An owner pulls this part off a robot cleaner by hand to change the mop, so 600,000 a year must go on and off easily for years. It carries a ring-shaped cloth that is glued to its underside, 130 mm outside, 41 mm inside and 5 mm thick under load, and turns at 185 rpm with up to 0.6 N m. Heights count from the floor: the spindle ends in a hexagonal socket, 7.4 mm across flats at its mouth at 9 mm and narrowing 0.6 degrees a side, with a sprung steel foot inside at 17.6 mm that moves 1.5 mm up and down, and to this a magnet of 5 × 3 mm in the part must cling. Water drips onto it between 23 and 52 mm from the axis and has to reach the cloth. When the socket rises by 12 mm, all but the part's middle must stay below a deck at 21 mm.

The part is a disc of 122 mm, a little smaller than the cloth, so that only cloth touches furniture. ABS moulds flat and stands water and detergent. A hexagonal stem, 7.15 mm across flats at its foot, slides in the socket with about 0.3 mm of play, so the mop can follow the floor. A bore in its top seats the magnet 0.2 mm proud, where it meets the steel foot. The wall there is thin, but 0.6 N m twists it with only about 13 MPa.

A rim 1.4 mm high keeps the water from being flung off. Six ribs divide the trough and stiffen the disc, and each sector has three 5 mm holes, at radii of 32, 47 and 56.8 mm, that let water through to the cloth. The inner two alone would miss most of it: at 185 rpm the water runs outward and is pressed against the rim with 2.3 times its weight, at a radius of 59.4 mm, while they end at 49.5 mm, so it would gather there and spill over. The third ends 0.1 mm from the rim's foot and drains it.

The rim's top lies at 8.6 mm, or 20.6 if it rises as far as the socket, just under the deck. The hub, 39 mm across, centres the cloth within 1 mm and stays 1.5 mm off the floor.

The part in build123d (millimetres):

```python
"""Mop holder. A ribbed disc with a water trough; a magnet in its stem hangs on the plunger, and the stem slides in the socket."""

import math
from build123d import *

def polar(r, angle, at=(0, 0)):
    return at[0] + r * math.cos(math.radians(angle)), at[1] + r * math.sin(math.radians(angle))


O = (0, 0)
DRAFT = 0.6
THIN = 1.6
BOND = 0.04  # play of a seat that is bonded
MOP_FLOAT = 1.5
PAD_T = 5
HOLDER_R = 61
HOLDER_HUB_R = 19.5
SOCKET_Z = (9, 30)
STEM_HEX = 7


def disc(r, at=O):
    return Sketch([Face(Wire.make_circle(r, Plane((*at, 0))))])


def discs(r, places):
    return Sketch([disc(r, at).face() for at in places])


def outline(*corners):
    """A polygon; a third number rounds that corner."""
    if sum(a[0] * b[1] - a[1] * b[0] for a, b in zip(corners, corners[1:] + corners[:1])) < 0:
        corners = corners[::-1]
    face = Face(Wire.make_polygon([(c[0], c[1], 0) for c in corners]))
    for c in corners:
        if len(c) > 2 and c[2]:
            face = face.fillet_2d(c[2], [face.vertices().sort_by_distance((c[0], c[1], 0))[0]])
    return Sketch([face])


def rect(x0, x1, y0, y1, r=0):
    return outline((x0, y0, r), (x1, y0, r), (x1, y1, r), (x0, y1, r))


def hexagon(flats, at=O):
    return outline(*(polar(flats / math.sqrt(3), 60 * k, at) for k in range(6)))


def prism(sketch, z0, z1, lean=DRAFT, on=Plane.XY):
    """The sketch, true at z0, drawn to z1 with its sides leaning in."""
    solids = extrude(Pos(0, 0, z0) * sketch, abs(z1 - z0), dir=(0, 0, z1 - z0), clean=False, mode=Mode.PRIVATE).solids()
    if lean:
        neutral = Plane((0, 0, z0), z_dir=(0, 0, z1 - z0))
        solids = [s.draft([f for f in s.faces() if abs(f.normal_at().Z) < 0.5], neutral, lean) for s in solids]
    return Part([on * s for s in solids])


def pad(sketch, z0, z1, lean=DRAFT, on=Plane.XY):
    add(prism(sketch, z0, z1, lean, on))


def pocket(sketch, mouth, floor, lean=DRAFT, on=Plane.XY):
    add(prism(sketch, mouth, floor, lean, on), mode=Mode.SUBTRACT)


def cut(sketch, z0, z1, on=Plane.XY):
    pocket(sketch, z0, z1, 0, on)


def holes(d, places, z0, z1, on=Plane.XY):
    cut(discs(d / 2, places), z0, z1, on)


def spun(profile, at=O, a0=0, a1=360):
    """A profile of (r, z) corners, or a sketch of them, turned about the upright through at."""
    sketch = profile if isinstance(profile, Sketch) else outline(*profile)
    return Pos(*at) * Rot(0, 0, a0) * revolve(Plane.XZ * sketch, Axis.Z, a1 - a0, mode=Mode.PRIVATE)


LEAD_FOOT = SOCKET_Z[0] + 14
SOCKET_WEB, MOP_MAGNET = LEAD_FOOT - THIN, (5, 3)
PLUNGER_HEAD, PLUNGER_FOOT = 1.5, 0.8
STEM_TOP = SOCKET_WEB - PLUNGER_HEAD - MOP_FLOAT - PLUNGER_FOOT  # where the magnet meets the plunger

top = PAD_T + 2.2
with BuildPart() as holder:
    add(spun([(0, 5.2), (3.4, 5.2), (7.5, 1.5), (HOLDER_HUB_R, 1.5, 1), (HOLDER_HUB_R + 0.2, PAD_T), (HOLDER_R, PAD_T), (HOLDER_R - 0.05, top + 1.4), (HOLDER_R - 1.4, top + 1.4), (HOLDER_R - 1.6, top),
              (HOLDER_HUB_R - 1.5, top), (HOLDER_HUB_R - 1.7, 3.1), (8.2, 3.1), (4.6, 6.8), (0, 6.8)]))
    cut(disc(HOLDER_HUB_R - 1.2) - disc(HOLDER_HUB_R - 3), 1.5, 1.8)
    pad(hexagon(STEM_HEX + 0.15), 6.5, STEM_TOP - 0.2)
    holes(MOP_MAGNET[0] + BOND, [O], STEM_TOP, STEM_TOP - MOP_MAGNET[1])
    pocket(disc(1.8), STEM_TOP, 7)
    for k in range(6):
        pad(Rot(0, 0, 60 * k) * rect(HOLDER_HUB_R - 1, HOLDER_R - 1, -0.55, 0.55), top - 0.3, top + 1.1)
    holes(5, [polar(r, 30 + 60 * k) for r in (32, 47, HOLDER_R - 4.2) for k in range(6)], PAD_T, top)  # the outermost drain the rim's foot

result = holder.part
```
